Job: connect a pool hose to a suction cleaner so that the hose can turn endlessly.

Datum: the top of the cleaner's collar, z toward the hose.
- It turns in a plastic bush of 43.4 mm bore, from z = -13 to 3, whose outer rim is 58.5 mm across.
- A split ring, 5 mm high, 40.3 mm bore and 48 mm outside, snaps on from inside and bears on the bush's lower end.
- The hose has a soft cuff for 38 mm (1 1/2 inch) fittings, pushed on by hand.
- Pull: 100 N along the axis. Suction of 0.3 bar draws the part the other way, with about 44 N.
- Leaves, twigs and 8 mm pebbles pass through it.
- A small leak at the bush is allowed; binding is not.
- Sun and chlorinated water, 50,000 a year.

Two thrusts act here, so the cone has a shoulder for each. A 57 mm flange rests on the bush and takes the suction. For the pull, the split ring sits in a groove at the inner end, behind a ledge 0.8 mm high. On that ledge 100 N gives about 1 MPa, and the groove's 280 mm² section sees 0.4 MPa.

The journal is 43 mm, about 0.2 mm clear of the bush all round, with about 0.9 mm of end play, so grit does not bind it.

The spigot tapers from 40 to 38 mm at its tip, so the cuff starts easily and tightens. Three ribs of 46 mm stand nearer the flange. The bore is 33.6 mm at the tip and widens inward, with no step to catch twigs.

It is moulded in PVC and parted at the flange, so that no seam crosses the journal or the spigot's plain end. Two pairs of slides, one on each side of the flange, form ribs and groove.

CAD program (build123d, mm):

```python
"""Swivel cone. The hose spigot. Its flange bears on the bush; the retainer sits in the groove at its inner end."""

from math import radians, tan
from build123d import *

DRAFT = 0.6
NECK_R = 28
BUSH_FLANGE = 3
BUSH_LENGTH = 13
END_PLAY = 0.7
JOURNAL_D = 43
RETAINER_H = 5
CONE_BARB = 0.8
CONE_TIP, CONE_RIBS, CONE_RIB_D = 53, (12, 20, 29), 46
SPIGOT_D = (40, 38)                         # takes the cuff of 38 mm (1 1/2 inch) pool hose


def turned(points, t=0):
    """A profile of (radius, height) revolved about Z, set off by t."""
    with BuildPart() as solid:
        with BuildSketch(Plane.XZ):
            Polygon(*points, align=None)
        revolve(axis=Axis.Z)
    return solid.part.moved(Pos(t, 0, 0))


def slope(length, angle=DRAFT):
    return length * tan(radians(angle))


CONE_NECK = -BUSH_LENGTH - END_PLAY
CONE_END = CONE_NECK - RETAINER_H - 3


def cone_bore(end=CONE_END):
    r = SPIGOT_D[1] / 2 - 2.2
    return turned([(0, end), (r + slope(CONE_TIP - end, 0.8), end), (r, CONE_TIP), (0, CONE_TIP)])


r, neck, face = JOURNAL_D / 2, JOURNAL_D / 2 - 1.4, BUSH_FLANGE + 0.1
profile = [(0, CONE_END), (neck - 0.4, CONE_END), (neck + CONE_BARB, CONE_END + 2.2), (neck + CONE_BARB, CONE_END + 2.9), (neck, CONE_END + 2.9), (neck, CONE_NECK),
           (r - 0.6, CONE_NECK), (r - 0.2, CONE_NECK + 0.6), (r + 0.05, face), (NECK_R + 0.5, face), (NECK_R + 0.5, face + 1.8), (SPIGOT_D[0] / 2, face + 2.4)]
for z in CONE_RIBS:
    profile += [(SPIGOT_D[0] / 2, z - 1.1), (CONE_RIB_D / 2, z - 0.7), (CONE_RIB_D / 2, z + 0.7), (SPIGOT_D[0] / 2, z + 1.1)]
with BuildPart() as cone:
    add(turned(profile + [(SPIGOT_D[1] / 2, CONE_TIP - 0.5), (SPIGOT_D[1] / 2 - 0.5, CONE_TIP), (0, CONE_TIP)]))
    add(cone_bore(), mode=Mode.SUBTRACT)

result = cone.part
```
